Equipment rails have to suit racks of different depth. This is the rear half of a right-hand rail; the front half already exists.

Datum: the rack's middle (x), the switch's lower edge (z), and y toward the rear with the front post at 24. In mm.

- The front half's outer face is at x = 225. It has slots 4.5 high: at z = 57 from y = 191 to 527, and at z = 20 from y = 261 to 597. M4 screws come through them from inside, where there is no room for nuts or a spanner.
- The rear post's front face may stand anywhere from y = 624 to 924. Its 9.5 mm square holes are centred at x = 232.55, z = 4.95, 20.83, 36.7, 49.4 and 65.28.
- On the same centres, a nut plate ahead of the flange takes M5 screws and 5 mm pegs through the flange. It also takes M2 screws from the post's side at x = 236.2, z = 13.2, 27.2, 43.1 and 57.1.
- Load: 245 N, midway between the posts.
- Needed: 2,000 a year.

Screws from inside with no room for nuts mean that this half must carry the threads. It is turret-punched from 1.5 mm galvanised steel with four tapped M4 collars, which stand 1.3 mm outward and give 2.8 mm of thread, or four turns. One flange is braked to meet the post.

The collars lie 400 and 430 mm ahead of the post at z = 57, and 330 and 360 mm at z = 20. That keeps all four in the slots at both ends of travel. The part is 450 mm long, which leaves 20 mm of web ahead of the foremost screw.

With the posts 900 mm apart, the joint sees 122.5 x 380 = 47 Nm. Without help from friction, the outermost screws then press on the slots' edges with up to about 430 N, or 72 MPa on 4 x 1.5 mm. The web is 86 mm high. The M2 holes are countersunk on the post's side, so the flange seats flat.

The model, in CadQuery:

```python
"""Right rail extension. The rail's rear half: it lies outside the front half and is clamped to it through the slots."""

import cadquery as cq

M5_CLEAR = 5.5
HEIGHT = 175
RACK_X, FLANGE_X, OPENING = 465.1 / 2, 240.2, 450
RACK_Z = [z - (4 * 44.45 - HEIGHT) / 2 for z in (6.35, 22.23, 38.1, 50.8, 66.68)]
RAIL_T, RAIL_H = 1.5, 86
RAIL_Y = (24, 770)
EXTENSION_L = 450
RAIL_CLAMPS = {57: (400, 430), 20: (330, 360)}
NUT_SCREWS = [(3.65, z) for z in (13.2, 27.2, 43.1, 57.1)]
CLAMP_SCREWS = [(RAIL_Y[1] - back, z) for z, pair in RAIL_CLAMPS.items() for back in pair]
CLAMP_THREAD, COLLAR_H = 4, 1.3

web, post = OPENING / 2, RAIL_Y[1]
outside, end = web + RAIL_T, post - EXTENSION_L

# A web with a flange on the post from which it runs one way
extension = (
    cq.Workplane("XY")
    .polyline([
        (web, end),
        (outside, end),
        (outside, post - RAIL_T),
        (FLANGE_X, post - RAIL_T),
        (FLANGE_X, post),
        (web, post),
    ])
    .close()
    .extrude(RAIL_H)
)
extension = (
    extension.edges("|Z")
    .edges(cq.selectors.NearestToPointSelector((web, post, RAIL_H / 2)))
    .fillet(2 * RAIL_T)
)
extension = (
    extension.edges("|Z")
    .edges(cq.selectors.NearestToPointSelector((outside, post - RAIL_T, RAIL_H / 2)))
    .fillet(RAIL_T)
)

# Holes in the flange; the plane's coordinates are (z, x)
extension = (
    extension.copyWorkplane(cq.Workplane("ZX", origin=(0, post, 0)))
    .pushPoints([(z, RACK_X) for z in RACK_Z])
    .hole(M5_CLEAR, 2 * RAIL_T)
)
extension = (
    extension.copyWorkplane(cq.Workplane("ZX", origin=(0, post, 0)))
    .pushPoints([(z, RACK_X + x) for x, z in NUT_SCREWS])
    .cskHole(2.4, 4.5, 90, 2 * RAIL_T)
)

# Tapped collars, drawn up from a face of the sheet
collars = (
    cq.Workplane("YZ", origin=(outside, 0, 0))
    .pushPoints(CLAMP_SCREWS)
    .circle((CLAMP_THREAD + RAIL_T) / 2)
    .extrude(COLLAR_H)
)
threads = (
    cq.Workplane("YZ", origin=(web, 0, 0))
    .pushPoints(CLAMP_SCREWS)
    .circle(CLAMP_THREAD / 2)
    .extrude(RAIL_T + COLLAR_H)
)

result = extension.union(collars).cut(threads)
```
